Three motor leads, 1.2 mm thick, share a crowded space with a spoked wheel that spins at up to 3,030 rpm. Keep them apart. Positions are radius and angle about the shaft, and heights are from the bearing plate.

The wheel reaches 20.5 mm radius, 5 to 7 mm high. The leads rise through a 15 mm hole in the plate at 22.5 mm, 330°, and run round to a plug at 24.5 mm, 240°. The plug hangs from the circuit board down to 9 mm; it is 9.9 mm wide and 5.8 mm deep radially. The board's underside is at 24 mm. Board posts, 5 mm across flats, stand at 29.5 mm, 180° and 300°. The plate has M2 screw holes at 29.5 mm, 210° and 270°. The housing's wall is at 34 mm. 180 a year.

What is needed is a curved wall with a foot, a stopper and a notch, all in one. At 180 a year I print it in PA12, which insulates and needs no mould.

The wall stands 0.8 mm outside the wheel, is 1.2 mm thick and 18 mm high, and runs from 195° to 365°, past both the plug and the hole. A notch 10.9 mm wide, from 8.5 mm up, lets the plug hang through it with 0.5 mm on each side.

A stopper of 14.6 mm sits 4 mm deep in the plate's hole. It closes it except for an 8 mm slot outside the wall, so the leads can only come up on the safe side. The foot is 1.5 mm thick and spans 200° to 280°, between the two posts, with 2.4 mm holes for the M2 screws.

CAD program (OpenSCAD, mm):

```openscad
// Lead guard. In a wrist joint, a wall between the motor's leads and the star wheel, notched for their plug. It closes the bearing plate's hole but for a slot outside the wall.

$fn = 96;
eps = 0.01;

stator_r = 27;
post_r = 29.5;
star_r = 20.5;
motor_plug = [9.9, 5.8, 15];

LOWER_POST = 24;
MOTOR_ANGLE = 240;
LEAD_ANGLE = 330;
LEAD_HOLE = 15;

gap = 0.8;
wall = 1.2;
height = 18;
arc = [195, 365];
foot = 1.5;
foot_r = 32;
foot_arc = [200, 280];
screws = [210, 270];
plug = 4;
slot = 8;

lead_r = stator_r - 4.5;
clear = 2.4;
inner = star_r + gap;
outer = inner + wall;
plug_r = LEAD_HOLE / 2 - 0.2;
plug_chamfer = 0.5;

function polar(r, angle) = [r * cos(angle), r * sin(angle)];

// A ring between two radii, from one angle to another.
module ring_sector(r1, r2, h, angles) {
    rotate(angles[0])
        rotate_extrude(angle = angles[1] - angles[0])
            translate([r1, 0])
                square([r2 - r1, h]);
}

module lead_plug() {
    rotate_extrude()
        polygon([
            [0, -plug],
            [plug_r - plug_chamfer, -plug],
            [plug_r, -plug + plug_chamfer],
            [plug_r, foot],
            [0, foot]
        ]);
}

difference() {
    union() {
        ring_sector(inner, outer, height, arc);
        ring_sector(inner + wall / 2, foot_r, foot, foot_arc);
        translate(polar(lead_r, LEAD_ANGLE)) lead_plug();
    }

    // slot outside the wall
    rotate(LEAD_ANGLE)
        translate([outer + 0.2, -slot / 2, -height])
            cube([LEAD_HOLE, slot, 2 * height]);

    // notch for the motor's plug
    rotate(MOTOR_ANGLE)
        translate([inner - LEAD_HOLE / 2, -(motor_plug[0] + 1) / 2, LOWER_POST - motor_plug[2] - 0.5])
            cube([LEAD_HOLE, motor_plug[0] + 1, height]);

    // screw holes
    for (angle = screws)
        translate(polar(post_r, angle))
            translate([0, 0, -eps])
                cylinder(h = foot + 2 * eps, d = clear);
}
```
